In the left end of a washable cooker hood filter, a sprung slider needs a housing to guide it, stop it after 6.5 mm and back up its spring, which pushes with 5 to 11 N. Measured from the filter's left edge, midway along it, and from the upper face of the frame's floor, the frame leaves room from 0.5 to 53.5 mm inward and 8 mm high, and its folded edges hold whatever fills that height; the slider is 38 x 42 mm, starts 2.5 mm in and reaches 6.3 mm up, with a 20 mm wide bolt that runs out through the left end and stands 9.6 mm up as far as 4 mm in. The spring is 5.5 mm across and sits on the centreline between 35.5 and 51.5 mm in. Hot water and detergent reach it monthly, and 30,000 are made a year.

Since the frame's floor can carry the slider, the case is a lid open below: 52 x 46 mm and 8 mm high, so the folded frame grips it without screws. It is moulded in PA6, which is tough and bears grease and hot water, with walls of about 1.5 mm and 1 degree of draft.

- The inside is 42.8 mm wide at the open edge and, with the draft, 42.6 mm at the slider's top, which guides the slider with 0.4 mm at each side below and 0.3 mm above. The roof is 6.5 mm up, 0.2 mm above it.
- Two thin walls at the inner end stand 6.3 mm apart and keep the spring straight. Their ends are 47.1 mm in, and the slider meets them at the end of its travel.
- The bolt is taller than the case, so the left end is notched and the roof has a window 20.6 mm wide, 11 mm in from the edge. That is 0.5 mm more than the bolt needs when drawn back.

CAD program (CadQuery, mm):

```python
"""Latch case."""

import cadquery as cq

FOIL = 0.5
DRAFT = 1
FILTER_H = 9
LATCH_L = 54
CASE_W = 46
CASE_WALL = 1.5
SLIDER_L = 38
SLIDER_W = 42
BOLT_W = 20
LATCH_TRAVEL = 6.5
SPRING_D = 5.5
SLIDER_X, CASE_END = 2 * FOIL + CASE_WALL, LATCH_L - 2 * FOIL
SIDES = (-1, 1)

# Open below: the slider runs on the frame
h, w, length = FILTER_H - 2 * FOIL, CASE_WALL, CASE_END - 2 * FOIL
outline = (
    cq.Sketch()
    .push([(2 * FOIL + length / 2, 0)])
    .rect(length, CASE_W)
    .reset()
    .vertices()
    .fillet(2)
    .reset()
)
pocket = (
    cq.Sketch()
    .push([(2 * FOIL + length / 2, 0)])
    .rect(length - 2 * w + 0.2, SLIDER_W + 0.8)
    .reset()
    .vertices()
    .fillet(0.8)
    .reset()
    .push([(SLIDER_X + SLIDER_L + LATCH_TRAVEL + 0.1 + 10 / 2, s * (SPRING_D / 2 + 1)) for s in SIDES])
    .rect(10, 1.2, mode="s")  # spring guides, and the slider's stop
    .reset()
    .rect(10, BOLT_W + 1)
    .clean()
)

case = (
    cq.Workplane("XY")
    .placeSketch(outline)
    .extrude(h, taper=DRAFT)
    .cut(cq.Workplane("XY").placeSketch(pocket).extrude(h - w, taper=DRAFT))
    .cut(  # the bolt stands through the roof
        cq.Workplane("XY", origin=(0, 0, h - w)).box(
            SLIDER_X + w + LATCH_TRAVEL + 0.5, BOLT_W + 0.6, w, centered=(False, True, False)
        )
    )
)

result = case
```
